Design the carrier for the batteries and control board inside a patient lift's arm, 1,000 a year. It hangs on the front of two upright spines. Datum: its bottom edge, on the middle line.

- Spines: M5 threads 53 mm to each side, at heights 122 and 266.
- Two batteries side by side, each 79 wide, 56 deep, 99 high and 1.15 kg, with 4 mm at each outer side for squeezed sponge. A clamp above them needs two M4 threads at ±18, height 121.
- Control board on six M3 standoffs at 0 and ±67, heights 144 and 244.
- A bottom cover is screwed up from below with M4 at ±50, 67 mm out from the spines.
- A 7 mm motor lead leaves downward, 24 mm to the left as seen from the front and 73 mm out, in a 12 mm grommet that must go in with its plug fitted.

The housing leaves 178 mm of width between its ribs and 105 mm of depth. The arm swings from 15 degrees forward to 15 back.

The load is only 2.3 kg of batteries and a board, so 2 mm aluminium sheet is enough. I laser-cut one blank and fold it three times: two sides 40 mm deep and a bottom shelf 84 mm deep on which the batteries stand.

The width is set by the batteries: 2 x 79, plus 4 mm of squeezed sponge at each side, plus two walls, makes 170 mm. The back is 278 mm high, which takes in the upper spine screws at 266.

Threads in 2 mm sheet would strip, so the sheet has seats for clinched fasteners: 5.4 mm for M4 nuts, two in the back and two in the shelf, and 4.2 mm for the standoffs. The spine holes are 5.5 mm.

The grommet's seat is a keyhole, 12 mm across with a 10.5 mm mouth open to the shelf's front edge. The lead slips in sideways with its plug on, and the narrower mouth keeps the grommet there.

CAD program (CadQuery, mm):

```python
"""Battery tray, drawn lying on its back: y is up, and z points outward from the spines' front."""

import cadquery as cq

thin = 2
bend_r = 2
box_w = 50
box_h = 30
clearance = {3: 3.4, 4: 4.5, 5: 5.5, 6: 6.6, 8: 9, 10: 11}
spine_y = 38
clinch_hole = 5.4
standoff_hole = 4.2
tray_l = 278
tray_side = 40
tray_shelf = 84
tray_screws = (122, 266)
battery_w = 79
sponge_gap = 4
tray_y = battery_w + sponge_gap + thin
clamp_screws = [(x, 121) for x in (-18, 18)]
lead_y, lead_z, grip_d, grip_mouth = 24, 73, 12, 10.5  # where the lift actuator's lead is held in the tray's shelf
cap_screws = [(-92, y) for y in (-50, 50)]
board_z = 194
board_holes = [(x, y) for x in (-67, 0, 67) for y in (-50, 50)]


def channel(half, depth, length):
    """A U bent from thin sheet, running along y."""
    inside = (
        cq.Workplane("XY", origin=(0, 0, thin))
        .box(2 * (half - thin), length, depth, centered=(True, False, False))
        .edges("|Y and <Z").fillet(bend_r)
    )
    return (
        cq.Workplane("XY")
        .box(2 * half, length, depth, centered=(True, False, False))
        .edges("|Y and <Z").fillet(bend_r + thin)
        .cut(inside)
    )


def angle(y, z, length):
    """An L bent from thin sheet, running along x, its heel at the origin."""
    inside = (
        cq.Workplane("XY", origin=(0, thin, thin))
        .box(length, y, z, centered=(True, False, False))
        .edges("|X and <Y and <Z").fillet(bend_r)
    )
    return (
        cq.Workplane("XY")
        .box(length, y, z, centered=(True, False, False))
        .edges("|X and <Y and <Z").fillet(bend_r + thin)
        .cut(inside)
    )


tray_holes = [(x * (spine_y + box_h / 2), y) for x in (-1, 1) for y in tray_screws]
standoff_places = [(x, board_z + y) for x, y in board_holes]
cap_nuts = [(y, -x - box_w / 2) for x, y in cap_screws]

start = thin + bend_r
tray = (
    channel(tray_y, tray_side, tray_l - start)
    .translate((0, start, 0))
    .union(angle(2 * start, tray_shelf, 2 * (tray_y - start)))
)
for places, d in ((tray_holes, clearance[5]), (standoff_places, standoff_hole), (clamp_screws, clinch_hole)):
    tray = tray.cut(cq.Workplane("XY").pushPoints(places).circle(d / 2).extrude(thin))
tray = tray.cut(cq.Workplane("XZ").pushPoints(cap_nuts).circle(clinch_hole / 2).extrude(-thin))

# The open seat of the lead's grommet
seat = (-lead_y, 0, lead_z)
tray = tray.cut(cq.Workplane("XZ", origin=seat).circle(grip_d / 2).extrude(-thin))
tray = tray.cut(
    cq.Workplane("XZ", origin=seat).rect(grip_mouth, tray_shelf, centered=(True, False)).extrude(-thin)
)

result = tray
```
